When a meter is plugged in half blind, its blades can arrive too far up or down and miss the sprung jaws. I want a small piece on each jaw that leads the blade's outer edge in. There are seven to a meter base, so 140,000 a year.

Datum: the centre of the jaw foot's upper face. The foot is 20 mm long with a central M5 bolt. The jaw's legs stand along both long sides, 13 apart inside, with 10 mm of flat between their bends, and rise straight for 7.5 mm. A square nut, 12 x 12 x 5, goes on top of your piece and must still be held by those legs. The jaw's mouth is 52.5 up. The blade is 19 wide, centred, and stops 32 up; the meter's base comes down to 54. Only the end away from the meter's middle is free.

The bolt that holds the jaw can hold this too, so it is a strip with a foot and one upright ear. I stamp it from 2 mm S355, zinc plated: stiff enough to take knocks from a blade, and it carries no current.

The foot is 10 wide, to lie flat between the jaw's bends, and has a 5.3 hole. At 2 mm thick it puts the nut's top 7 mm up, still between the straight legs.

The ear's inner face stands 10.3 from the centre, 0.8 mm outside the blade's edge and just clear of the jaw. Over its last 7.5 mm it leans 2.5 mm outwards, so it catches a blade that is about 3 mm off. It ends level with the jaw's mouth, below the meter's base. The bends have a 3 mm inside radius.

The model, in CadQuery:

```python
"""Blade guide."""

import math

import cadquery as cq

M5_CLOSE = 5.3
JAW_T = 1.5
JAW_L = 20
JAW_H = 54
WAIST = 43
GUIDE_T = 2
GUIDE_R = 3
GUIDE_W = 10
GUIDE_EAR = (JAW_L + GUIDE_T) / 2 + 0.3

# The ear leans outwards above the waist
BEND_Z = WAIST + 2
TIP_Y, TIP_Z = GUIDE_EAR + 2.5, JAW_H - JAW_T
LEAN = math.atan2(TIP_Y - GUIDE_EAR, TIP_Z - BEND_Z)

half = GUIDE_T / 2
miter = half * math.tan(LEAN / 2)
dy, dz = half * math.cos(LEAN), half * math.sin(LEAN)

# Corners of the section, as (y, z)
foot_outer = (GUIDE_EAR + half, 0)
foot_inner = (GUIDE_EAR - half, GUIDE_T)
waist_inner = (GUIDE_EAR + half, BEND_Z - miter)
waist_outer = (GUIDE_EAR - half, BEND_Z + miter)


def edge_at(corner):
    """Selector of the bend edge through a corner of the section."""
    return cq.selectors.NearestToPointSelector((0, *corner))


guide = (
    cq.Workplane("YZ")
    .polyline([
        (-JAW_L / 2, 0),
        foot_outer,
        waist_inner,
        (TIP_Y + dy, TIP_Z - dz),
        (TIP_Y - dy, TIP_Z + dz),
        waist_outer,
        foot_inner,
        (-JAW_L / 2, GUIDE_T),
    ])
    .close()
    .extrude(GUIDE_W / 2, both=True)
)

# Bends of inner radius GUIDE_R
guide = guide.edges(edge_at(foot_inner)).fillet(GUIDE_R)
guide = guide.edges(edge_at(foot_outer)).fillet(GUIDE_R + GUIDE_T)
guide = guide.edges(edge_at(waist_inner)).fillet(GUIDE_R)
guide = guide.edges(edge_at(waist_outer)).fillet(GUIDE_R + GUIDE_T)

guide = guide.cut(cq.Workplane("XY").circle(M5_CLOSE / 2).extrude(GUIDE_T))

result = guide
```
